This is the fixed centre rail of a small roller slide, 4,000 a year. Heights are from its seat on the body, lengths from the body's front face.

On each side runs a row of ten crossed rollers, 4 mm diameter by 3.8, centred 7.5 up and 12.25 from the centre line. Each row is 61 long and travels 37.5. An end roller can press with 0.8 kN at 45°. The moving guides' faces stand 13 from the centre line, and the table passes 14 up.

M6 screws come from below at 7, 44 and 79.5. Two 4 mm dowels stand 3.5 proud at 14 and 84, both 6 to the left of centre seen from the front. M5 bolts with 8.5 mm heads must pass down through at 21.5, 56.5 and 91.5. A 2.5 mm stop plate goes on each end, on two M3 screws 12 apart at roller height, and the front plate may not pass the body's face. Expect oil mist.

The groove flanks touch 2.2 mm of a roller's length, and 0.8 kN on that gives about 2,500 MPa. That calls for hardened steel, so the rail is O1: milled and tapped soft, hardened, then ground on its seat and groove flanks, and blackened.

The rows need 61 + 37.5 = 98.5 mm of groove, so the rail is 100 mm long. It starts 2.5 mm behind the body's face to leave room for the stop plate. At 23 mm wide it leaves a 1.5 mm gap to each guide for the cage.

The groove roots are relieved 1 mm wide so that the grinding wheel can finish the flanks. Cones at the rear lead the rollers in at assembly.

One dowel enters a 4.02 mm hole and the other a slot of the same width, so they set the direction without fighting over their spacing. The 10 mm bolt holes leave 4.1 mm of steel to each groove root.

CAD program (CadQuery, mm):

```python
"""Rail. A hole and a slot in its seat go over the body's dowels, which set it parallel to the body's cylinder bores.

x runs to the rear from the rail's front end, 2.5 mm behind the body's front face, y to the left seen from the front, z up from the seat.
RAIL_X, MOUNT_X, RAIL_SCREW_XS and DOWEL_XS count from the body's front face, SEAT_Z and RACE_Z from the body's base.
"""

import math
import cadquery as cq

LEAD_IN = 0.3
DRILL_POINT = 140
PITCH = {3: 0.5, 4: 0.7, 5: 0.8, 6: 1.0}
SEAT_Z = 27.5
MOUNT_X, MOUNT_PITCH, MOUNT_COUNT = 21.5, 35, 4
RAIL_W, RAIL_H, RAIL_HOLE_D = 23, 12.5, 10
RAIL_X, RAIL_L = 2.5, 100
RAIL_SCREW_XS = (7, 44, 79.5)
RAIL_SCREW = 6
DOWEL_D = 4
DOWEL_XS = (14, 84)
DOWEL_Y = 6
DOWEL_PLAY, DOWEL_FIT_DEPTH, DOWEL_SLOT_L = 0.02, 4, 5  # in the rail
BAR_CHAMFER = 0.4
RACE_Z = 35
RACE_GAP, RACE_LEAD, RELIEF_W, RELIEF_DEPTH = 1.5, 0.7, 1, 0.3
ROLLER_D = 4
STOPPER_SCREW = 3
STOPPER_SCREW_Y = 6
STOPPER_TAPPED = 4.5
STOPPER_DRILLED = 6
SIDES = (-1, 1)
DOWEL_FIT_D = DOWEL_D + DOWEL_PLAY
RACE_Y = (RAIL_W + RACE_GAP) / 2
RACE_REACH = ROLLER_D / math.sqrt(2)  # roller centre to the apex of a V groove
MOUNT_XS = [MOUNT_X + k * MOUNT_PITCH for k in range(MOUNT_COUNT)]
RAIL_HOLE_XS = [x - RAIL_X for x in MOUNT_XS if x < RAIL_X + RAIL_L]
DOWN = (0, 0, -1)
FRONT = (-1, 0, 0)
REAR = (1, 0, 0)


def tap_drill(d):
    return d - PITCH[d]


def point_length(d):
    return d / 2 / math.tan(math.radians(DRILL_POINT / 2))


def holes(body, plane, points, d, depth=None):
    """Holes with a lead-in, through all if no depth is given."""
    return (
        body.copyWorkplane(cq.Workplane(plane))
        .pushPoints(points)
        .cskHole(d, d + 2 * LEAD_IN, 90, depth)
    )


def tapped(d, depth, drilled):
    """The room of a tapped blind hole, down from the origin."""
    drill = tap_drill(d)
    return (
        cq.Workplane("XZ")
        .polyline([
            (0, 0),
            (d / 2 + LEAD_IN, 0),
            (d / 2, -LEAD_IN),
            (d / 2, -depth),
            (drill / 2, -depth),
            (drill / 2, -drilled),
            (0, -drilled - point_length(drill)),
        ])
        .close()
        .revolve(360, (0, 0, 0), (0, 1, 0))
        .val()
    )


def race_mouth():
    """A cone that leads the rollers into the end of a V groove."""
    r = ROLLER_D / 2 + RACE_LEAD
    return cq.Solid.makeCone(r, 0, r, cq.Vector(0, 0, 0), cq.Vector(*DOWN))


def at_points(cutter, plane, points):
    return cq.Workplane(plane).pushPoints(points).eachpoint(lambda loc: cutter.moved(loc), True)


race = RACE_Z - SEAT_Z
top = cq.Plane(origin=(0, 0, RAIL_H))
seat = cq.Plane(origin=(0, 0, 0), xDir=REAR, normal=DOWN)  # its local y runs to -y
front_end = cq.Plane(origin=(0, 0, race), xDir=(0, 1, 0), normal=FRONT)
rear_end = cq.Plane(origin=(RAIL_L, 0, race), xDir=(0, 1, 0), normal=REAR)
dowel_hole_x, dowel_slot_x = [x - RAIL_X for x in DOWEL_XS]

rail = (
    cq.Workplane("XY")
    .box(RAIL_L, RAIL_W, RAIL_H, centered=(False, True, False))
    .edges("|X")
    .chamfer(BAR_CHAMFER)
)

# V grooves for the roller rows, relieved at their roots for the grinding wheel
race_rows = cq.Workplane("YZ").pushPoints([(s * RACE_Y, race) for s in SIDES])
rail = rail.cut(race_rows.polygon(4, 2 * RACE_REACH).extrude(RAIL_L))
race_rows = cq.Workplane("YZ").pushPoints([(s * RACE_Y, race) for s in SIDES])
rail = rail.cut(race_rows.rect(2 * (RACE_REACH + RELIEF_DEPTH), RELIEF_W).extrude(RAIL_L))

rail = holes(rail, top, [(x, 0) for x in RAIL_HOLE_XS], RAIL_HOLE_D)
for plane in (seat, top):
    rail = holes(rail, plane, [(x - RAIL_X, 0) for x in RAIL_SCREW_XS], RAIL_SCREW)
rail = holes(rail, seat, [(dowel_hole_x, -DOWEL_Y)], DOWEL_FIT_D, DOWEL_FIT_DEPTH)

# dowel slot along x, with its lead-in
slot_mouth = (dowel_slot_x, DOWEL_Y, 0)
rail = rail.cut(
    cq.Workplane("XY", origin=slot_mouth)
    .slot2D(DOWEL_SLOT_L, DOWEL_FIT_D)
    .extrude(DOWEL_FIT_DEPTH)
).cut(
    cq.Workplane("XY", origin=slot_mouth)
    .slot2D(DOWEL_SLOT_L + 2 * LEAD_IN, DOWEL_FIT_D + 2 * LEAD_IN)
    .extrude(LEAD_IN, taper=45)
)

rail = rail.cut(at_points(race_mouth(), rear_end, [(s * RACE_Y, 0) for s in SIDES]))
stopper_hole = tapped(STOPPER_SCREW, STOPPER_TAPPED, STOPPER_DRILLED)
for plane in (front_end, rear_end):
    rail = rail.cut(at_points(stopper_hole, plane, [(s * STOPPER_SCREW_Y, 0) for s in SIDES]))

result = rail
```
